- Keeps one fuse from sliding out of its carrier, and frees it without anyone touching the hot fuse.
- Datum: the fuse's middle height, and the tips of its grip lugs, which point forward.
- Lower lug: 2 mm thick, up to 25 wide, at home 23.5 below the middle. It enters 6 mm higher, from behind, then slides down.
- The fuse's lower blade ends 39.25 below the middle.
- Mounting: a boss 13.5 above the middle, level with the lug tips, for a 2.9 mm screw from the front.
- The carrier has an opening 15.8 wide, from 43 to 58.5 below the middle. Users reach through it from the fuse's side. The closed switch leaves room up to 22 behind the lug tips, but only 19.7 lower than 56 below the middle. In front of the tips a fixed plate leaves 9.3 at 57 below the middle, and more higher up.
- A sprung contact strip 3.3 wide passes from the front to the lug.
- Loading must need no second hand.
- 90,000 a year.

The lug moves down to its home, so something has to spring in above it. A flat arm 15 mm wide and 2.2 mm thick hangs from the boss in front of the lugs. Two teeth on it reach 1.5 mm past the lug's tip, 0.2 mm above its home place. An entering lug presses them forward, slides down, and they spring back behind it.

The arm runs on to a button 48 to 57 mm below the middle, nearly 9 mm beyond the blade's end, so the finger stays off the fuse. Moved 4.5 mm, it sinks the teeth's lower edges by 1.5, level with the lug's tip. Higher up they sink less: where the lug leaves, 27 mm from the root, by 0.236 × 4.5 = 1.1. To clear the lug wholly the button moves 1.5 / 0.236 = 6.4 mm, about all the room in front. The strain at the root is then 1.5 × 6.4 × 2.2 / 63² = 0.5 %. Loading strains it most, as the lug presses the teeth 1.5 mm forward at 27 mm from the root: 1.5 × 1.5 × 2.2 / 27² = 0.7 %, still easy for PA6-GF30.

A window 4.7 mm wide between the teeth lets the contact strip through. The button is hollow to keep its walls even. All of it comes out of a plain two-plate mould, with the spring moulded in.

CAD program (CadQuery, mm):

```python
"""Fuse latch. Its two teeth spring in above a fuse's lower lug. The button, beyond the blade's end, sinks them, and the fuse slides out untouched

z runs up from the fuse's middle height, y to the rear; the lug tips lie at y = -23.
"""

import cadquery as cq

DRAFT = 0.6
WALL = 2
WALL_R = WALL / 2
BLADE_Y = 22
LUG_Z = 23.5
LUG_THICK = 2
LUG_TIP = BLADE_Y - 45
TAPPING_HOLE = 3.2
FUSE_SLIDE, LATCH_HALF, LATCH_Y, LATCH_TOOTH = 6, 7.5, (LUG_TIP - 2.2, LUG_TIP), 1.5
LATCH_SCREW, BUTTON_Y, BUTTON_Z = 13.5, -5.5, (-57, -48)
TAP_TAIL = (0.8, 3)
TAP_PITCH = 2.54
TAP_WIDE = TAP_PITCH + TAP_TAIL[0]


def about(half, middle=0):
    return middle - half, middle + half


def block(x, y, z, draft=DRAFT):
    """A drafted box: along y it narrows from the first size of that pair to the second."""
    foot = cq.Plane(origin=(sum(x) / 2, y[0], sum(z) / 2), xDir=(1, 0, 0), normal=(0, y[1] - y[0], 0))
    return cq.Workplane(foot).rect(x[1] - x[0], z[1] - z[0]).extrude(abs(y[1] - y[0]), taper=draft)


front, back = LATCH_Y
lug = LUG_THICK / 2 - LUG_Z

plate = block(about(LATCH_HALF), LATCH_Y, (BUTTON_Z[0], LATCH_SCREW + 3.5), draft=0)
teeth = block(about(LATCH_HALF), (back, LUG_TIP + LATCH_TOOTH), (lug + 0.2, lug + FUSE_SLIDE + 1.5))
button = block(about(LATCH_HALF), (back, BUTTON_Y), BUTTON_Z)
latch = plate.union(teeth).union(button)

# the inside corner between the button and the plate
latch = latch.edges(cq.selectors.NearestToPointSelector((0, back, BUTTON_Z[1]))).fillet(WALL_R)

# the button is hollow, with all edges rounded but those of the mouth
pocket = (
    block(about(LATCH_HALF - 1.8), (front, BUTTON_Y - WALL), (BUTTON_Z[0] + 1.8, BUTTON_Z[1] - 1.8))
    .edges("not <Y")
    .fillet(WALL_R)
)
latch = latch.cut(pocket).faces(">Y").edges().fillet(WALL)

# the contact strip passes here
tap_slot = block(about(TAP_WIDE / 2 + 0.7), (LUG_TIP + LATCH_TOOTH, front), about(FUSE_SLIDE + 2, lug))
screw_hole = (
    cq.Workplane("XZ", origin=(0, back, 0))
    .center(0, LATCH_SCREW)
    .circle(TAPPING_HOLE / 2)
    .extrude(back - front)
)

result = latch.cut(tap_slot).cut(screw_hole)
```
